Opposite the sliding half of a scooter's belt pulley stands this fixed flank, 50,000 a year, which must also fan air through the belt case. From the plane where its 14° cone starts at 16 mm radius, the belt runs out to 51.5 mm radius, and room behind is 26 mm deep and 125 mm across; a steel hub fills the middle, 32 mm across at the front, with a knurled flange 39 mm across from 3.8 to 6.8 mm behind the plane and a 25 mm neck that ends in the nut's seat at 9.7 mm. The belt pushes with 1,500 N at 40 mm radius, moving round once a turn, and while the nut is tightened to 108 N m a wrench with two 6 mm pins, 74 mm apart, holds this part.

Blades, tool bosses and a grip on the hub come in one shot if the face is die cast in aluminium A380 round the hub. The cone and rim are then turned together with the hub's bore, so they run true to it.

The disc is 3.5 mm thick and 112 mm across, which leaves 4.5 mm beyond the belt. A collar buries the hub's flange, with 2.9 to 3.8 mm of metal in front and 2.5 mm behind, to hold it against the belt's 60 N m of tilt. The collar ends 9.3 mm behind the plane, just short of the nut's seat.

Twelve curved blades reach 18.5 mm back. Their crests run out level into the collar with a 15 mm radius, because a sharp notch there would be bent once a turn.

Each wrench pin pushes with 108/0.074 = 1,460 N, so its hole sits in an 11.5 mm boss.

The model, in FreeCAD:

```python
"""Fixed face."""

import FreeCAD as App
import Part
from FreeCAD import Vector
from math import cos, hypot, radians, sin, tan

CONE, FLAT_R = 14, 16  # for an 18.5 mm V-belt of 28 degrees; each cone starts from a flat
STOCK, EDGE, FILLET = 0.5, 0.5, 0.8  # turning stock, chamfers and inside corners of the castings
DRAFT = 1.5
FACE_R, FACE_T, RIM_ROUND = 56, 3.5, 1
LAND_D = 21
HUB_L, HUB_BACK_D, COLLAR_R, COLLAR_Z = 9.7, 25, 21.5, -9.3
KNURL_R, KNURL_TOP, KNURL_BOTTOM = 19.5, -3.8, -6.8  # a straight-knurled flange, for the nut's 108 N m and the belt's 60 N m of tilt
FINS, FIN_T, FIN_IN, FIN_OUT, FIN_SWEEP, FIN_ROOT, FIN_Z = 12, 2.8, 21, 49.5, 32, -6.1, -18.5
FIN_KNEE, FIN_BLEND = 24, 15  # a blade's crest runs out level into the collar
TOOL_AT, TOOL_BOSS_D, TOOL_HOLE_D, TOOL_Z = 37, 11.5, 6.5, -17  # holes for the holding tool

ORIGIN, AXIS = Vector(0, 0, 0), Vector(0, 0, 1)


def cone(r):
    """Depth of a belt cone at radius r."""
    return (r - FLAT_R) * tan(radians(CONE))


def polar(r, angle):
    """The point r along a direction."""
    return Vector(r * cos(radians(angle)), r * sin(radians(angle)), 0)


def revolved(*corners, rounds=()):
    """The body of revolution with these (radius, height) corners, some of them rounded: (corner, radius)."""
    radii = dict(rounds)
    points = [Vector(r, 0, z) for r, z in corners]
    edges, ends = [], []
    for i, point in enumerate(points):
        start = end = point
        if corners[i] in radii:
            radius = radii[corners[i]]
            back = (points[i - 1] - point).normalize()
            ahead = (points[(i + 1) % len(points)] - point).normalize()
            half = back.getAngle(ahead) / 2
            start = point + back * (radius / tan(half))
            end = point + ahead * (radius / tan(half))
            middle = point + (back + ahead).normalize() * (radius / sin(half) - radius)
            edges.append(Part.Arc(start, middle, end).toShape())
        ends.append((start, end))
    for i in range(len(ends)):
        edges.append(Part.LineSegment(ends[i - 1][1], ends[i][0]).toShape())
    outline = Part.Wire(Part.sortEdges(edges)[0])
    return Part.Face(outline).revolve(ORIGIN, AXIS, 360)


def hub_blank():
    """The room that the hub takes up in the casting."""
    back = HUB_BACK_D / 2
    return revolved(
        (0, -HUB_L - STOCK), (back, -HUB_L - STOCK), (back, KNURL_BOTTOM), (KNURL_R, KNURL_BOTTOM),
        (KNURL_R, KNURL_TOP), (FLAT_R, KNURL_TOP), (FLAT_R, STOCK), (0, STOCK),
        rounds=[((back, KNURL_BOTTOM), EDGE), ((KNURL_R, KNURL_BOTTOM), EDGE),
                ((KNURL_R, KNURL_TOP), EDGE), ((FLAT_R, KNURL_TOP), EDGE)],
    )


def blade_outline(z):
    """The outline of a blade at a height; it is FIN_T thick at its root and widens upward by the draft."""
    thickness = FIN_T + 2 * (z - FIN_ROOT) * tan(radians(DRAFT))
    half = thickness / 2
    spine = [polar(FIN_IN, -FIN_SWEEP * 0.6), polar(TOOL_AT, 0), polar(FIN_OUT, FIN_SWEEP * 0.4)]
    center = Part.Circle(*spine).Center
    normals = [(point - center).normalize() for point in spine]
    outer = [point + normal * half for point, normal in zip(spine, normals)]
    inner = [point - normal * half for point, normal in zip(spine, normals)]
    first_tip = spine[0] - AXIS.cross(normals[0]) * half
    last_tip = spine[2] + AXIS.cross(normals[2]) * half
    outline = Part.Wire([
        Part.Arc(outer[0], outer[1], outer[2]).toShape(),
        Part.Arc(outer[2], last_tip, inner[2]).toShape(),
        Part.Arc(inner[2], inner[1], inner[0]).toShape(),
        Part.Arc(inner[0], first_tip, outer[0]).toShape(),
    ])
    outline.translate(Vector(0, 0, z))
    return outline


def fan_blades():
    blade = Part.makeLoft([blade_outline(FIN_Z - 1), blade_outline(0)], True, True)
    blades = Part.makeCompound([blade.rotated(ORIGIN, AXIS, i * 360 / FINS) for i in range(FINS)])
    crest = revolved(
        (FLAT_R, -2), (FLAT_R, COLLAR_Z), (FIN_KNEE, COLLAR_Z), (FIN_OUT - 3, FIN_Z),
        (FACE_R, FIN_Z), (FACE_R, -cone(FACE_R) - 2),
        rounds=[((FIN_KNEE, COLLAR_Z), FIN_BLEND)],
    )
    return blades.common(crest)


def at_blade_root(edge):
    """Whether an edge runs where a blade meets the back of the dish."""
    for end in edge.Vertexes:
        r = hypot(end.X, end.Y)
        if not FLAT_R + 1 < r < FACE_R - 1 or abs(end.Z + cone(r) + FACE_T) > 0.01:
            return False
    return True


def face_casting():
    """A dish with a collar round the hub, into which the blades run."""
    rim, back, inside = FACE_R + STOCK, -cone(FACE_R - EDGE) - FACE_T, LAND_D / 2 + 1
    floor = -cone(TOOL_AT + TOOL_HOLE_D / 2) - FACE_T
    dish = revolved(
        (inside, STOCK), (inside, -FACE_T), (FLAT_R, -FACE_T), (FACE_R - EDGE, back),
        (rim + 0.2, back + EDGE + STOCK + 0.2), (rim, STOCK - cone(rim)), (FLAT_R, STOCK),
    )
    collar = revolved(
        (inside, -1), (inside, COLLAR_Z), (COLLAR_R, COLLAR_Z), (COLLAR_R + 4, -cone(COLLAR_R + 4) - 2),
        rounds=[((COLLAR_R, COLLAR_Z), 2)],
    )
    casting = dish.fuse(fan_blades())
    casting = casting.makeFillet(FILLET, [edge for edge in casting.Edges if at_blade_root(edge)])
    casting = casting.fuse(collar)
    for x in (TOOL_AT, -TOOL_AT):
        boss = Part.makeCone(
            TOOL_BOSS_D / 2, TOOL_BOSS_D / 2 + 0.3, -TOOL_Z - cone(TOOL_AT) - 2, Vector(x, 0, TOOL_Z)
        )
        hole = Part.makeCone(
            TOOL_HOLE_D / 2 + 0.5, TOOL_HOLE_D / 2, floor - TOOL_Z + 2, Vector(x, 0, TOOL_Z - 2)
        )
        casting = casting.fuse(boss).cut(hole)
    return casting


turned = revolved(
    (0, FIN_Z - 1), (FACE_R, FIN_Z - 1), (FACE_R, -cone(FACE_R)), (FLAT_R, 0), (0, 0),
    rounds=[((FACE_R, -cone(FACE_R)), RIM_ROUND)],
)

result = face_casting().cut(hub_blank()).common(turned).removeSplitter()
Part.show(result)
```
